In a small walking robot the ankle servo lies on its side above a flat foot plate. This part fastens the one to the other.

Datum: centre of the underside, x along the servo, z up.

- Servo case: 40 mm long in x, 40.5 mm between its end faces in y, its lower side at z = 5 mm.
- Shaft at x = −10, z = 15 mm. On both end faces a 12 mm boss stands 0.65 mm proud round it, and a 20 mm disc turns, starting 24.2 mm from the centre.
- Points for 2 mm tapping screws, as (x, z). Output face: (10, 8). Opposite face: (−17.5, 7.5), (2.5, 7.5), (17.5, 7.5).
- Left and right feet have the output face on opposite sides; one part must serve both.
- Foot plate: M3 screws from below at (±15, ±5), with 2.4 mm nuts on top.
- Ankle torque 1.62 N m at stall.
- 2,000 a year, for indoor use.

Only the lowest fixing points of the servo are needed, so a shallow tray with two flanges is enough. It is laser-cut from 2 mm aluminium 5052-H32 and folded. Holes near the bends are drilled afterwards in a jig, since bending would pull them out of shape.

The flanges stand 40.8 mm apart, 0.3 mm more than the case, and are 10.5 mm high, which leaves 1.4 mm of metal above the highest hole. At that height they would hit the bosses, whose lower edge is at 9 mm, so a scallop of 7 mm radius clears them. The screw nearest the shaft has its 1.3 mm head partly under the disc, with 0.5 mm between them, so it goes in before the disc.

Both flanges carry all four holes, so the same tray fits either foot. Above the 2 mm floor there is 3 mm up to the case: the nuts fit with 0.6 mm left. If the three screws on one face take the whole stall torque, the worst carries about 48 N. The floor has further holes as spares.

CAD program (CadQuery, mm):

```python
"""Ankle tray."""

import cadquery as cq

SHEET = 2
BEND_R = 2  # least inside radius of 5052-H32
M3_HOLE = 3.2
M2_HOLE = 2.2
SMALL_EYE = 6
WEB_SQUARE = 10  # pitch of the floor holes
BOLT_CIRCLE = 14  # through the screw points of the servo's output face
SERVO_L = 40
SERVO_H = 40.5
SHAFT_FROM_END = 10
SERVO_MID = SERVO_L / 2 - SHAFT_FROM_END
MOUNT_X = 20  # from the shaft to the middle of the mounting holes
MOUNT_SQUARE = 15
SEAT_PLAY = 0.3  # lets the case slide in; the tapping screws spring the arms home
SHORT_SPAN = SERVO_H + SEAT_PLAY + 2 * SHEET
TRAY_H = 10.5  # leaves metal over the screw holes
TRAY_REACH, TRAY_CORNER = 15, 1.5
SCALLOP_R = 7
TRAY_SIDE_ROW = 13.75

TRAY_FRONT_SCREWS = [(MOUNT_X - SERVO_MID, TRAY_REACH - BOLT_CIRCLE / 2)]
TRAY_REAR_SCREWS = [(x - SERVO_MID, TRAY_REACH - MOUNT_SQUARE / 2) for x in (-MOUNT_SQUARE / 2, MOUNT_X - MOUNT_SQUARE / 2, MOUNT_X + MOUNT_SQUARE / 2)]


def bent_block(span, radius):
    """A block standing on z = 0, its long bottom edges rounded."""
    return (
        cq.Workplane("XY")
        .box(SERVO_L, span, TRAY_H, centered=(True, True, False))
        .edges("|X and <Z")
        .fillet(radius)
    )


tray = (
    bent_block(SHORT_SPAN, BEND_R + SHEET)
    .cut(bent_block(SHORT_SPAN - 2 * SHEET, BEND_R).translate((0, 0, SHEET)))
    .edges("|Y and >Z")
    .fillet(TRAY_CORNER)
)

flange_holes = (
    cq.Workplane("XZ")
    .pushPoints(TRAY_FRONT_SCREWS + TRAY_REAR_SCREWS)
    .circle(M2_HOLE / 2)
    .extrude(SHORT_SPAN, both=True)
)

# clears the bosses round the shaft
scallop = (
    cq.Workplane("XZ")
    .center(-SERVO_MID, TRAY_REACH)
    .circle(SCALLOP_R)
    .extrude(SHORT_SPAN, both=True)
)

floor_eyes = cq.Workplane("XY").rarray(WEB_SQUARE, WEB_SQUARE, 3, 1).circle(SMALL_EYE / 2).extrude(SHEET)
floor_holes = cq.Workplane("XY").rarray(WEB_SQUARE, WEB_SQUARE, 4, 2).circle(M3_HOLE / 2).extrude(SHEET)
side_holes = cq.Workplane("XY").rarray(WEB_SQUARE, 2 * TRAY_SIDE_ROW, 3, 2).circle(M3_HOLE / 2).extrude(SHEET)

result = tray.cut(flange_holes).cut(scallop).cut(floor_eyes).cut(floor_holes).cut(side_holes)
```
